This gear sits on a stepper's shaft and slides the door of a plate imager 139 mm open and shut.
- Datum: the motor's mounting face. Distances run down along the shaft.
- Shaft: 5 mm, ending at 24 mm, with a flat 0.5 mm deep from 4 mm to the end.
- Rack: anodised aluminium, module 1, 20 degrees, cut in the door's edge between 22.5 and 25.3 mm. Its pitch line is 9 mm from the shaft's axis, and its gaps are 0.15 mm wider than half the pitch.
- The gear is fixed to the shaft first, then lowered through a 22.1 mm bore that ends at 21 mm.
- Filled plates travel below 27.6 mm.
- Motor torque: 0.26 N m.
- 200 a year, for use indoors at 20 to 26 °C.

A pitch line 9 mm from the axis means 18 teeth of module 1. That is just above the 17 at which 20 degree teeth begin to be undercut. The outside diameter is 20 mm, so the gear passes the 22.1 mm bore.

The teeth are 4 mm wide and overlap the 2.8 mm rack by 0.5 mm below and 0.7 mm above, which forgives a small error in height. Above them is a 14 mm hub, smaller than the 15.5 mm root circle, so the hob runs out freely. An M3 set screw in the hub bears on the shaft's flat. The hub's wall gives it 4.5 mm of thread.

The motor can push with 260 / 9 = 29 N. On one tooth that is 29 / (2.8 x 1 x 0.31) = 33 MPa, low for brass.

C360 brass turns and hobs cleanly. The bore is reamed first and the teeth are hobbed on it, so they run true to the shaft. They are cut 0.15 mm thin for backlash.

CAD program (CadQuery, mm):

```python
"""Door pinion. z runs up from the toothed end, which sits 25.8 below the motor's mounting face."""

import math
import cadquery as cq

SHAFT = 5
PINION_TEETH = 18
BACKLASH = 0.15
PINION_FACE, PINION_HUB, PINION_LENGTH, PINION_SET = 4, 14, 14, (0, 0, 9.5)


def gear_outline(teeth):
    """Involute teeth of normal module 1 and 20 degrees, one of them on +x."""
    r, pressure = teeth / 2, math.radians(20)
    base, root = r * math.cos(pressure), r - 1.25

    def involute(a):
        return math.tan(a) - a

    def half(q):
        return (math.pi / 2 - BACKLASH) / 2 / r + involute(pressure) - involute(math.acos(min(base / q, 1)))

    def at(q, side, k):
        a = 2 * math.pi * k / teeth + side * half(q)
        return q * math.cos(a), q * math.sin(a)

    gear = cq.Workplane("XY").moveTo(*at(root, -1, 0))
    for k in range(teeth):
        if k:
            gear = gear.lineTo(*at(root, -1, k))
        gear = (
            gear.lineTo(*at(base, -1, k))
            .threePointArc(at(r, -1, k), at(r + 1, -1, k))
            .lineTo(*at(r + 1, 1, k))
            .threePointArc(at(r, 1, k), at(base, 1, k))
            .lineTo(*at(root, 1, k))
        )
    return gear.close()


pinion = (
    gear_outline(PINION_TEETH)
    .extrude(PINION_FACE)
    .faces(">Z")
    .workplane(origin=(0, 0, 0))
    .circle(PINION_HUB / 2)
    .extrude(PINION_LENGTH - PINION_FACE)
    .faces(">Z")
    .workplane(origin=(0, 0, 0))
    .hole(SHAFT)
    .cut(cq.Workplane("YZ", origin=PINION_SET).circle(3 / 2).extrude(8))
)

result = pinion
```
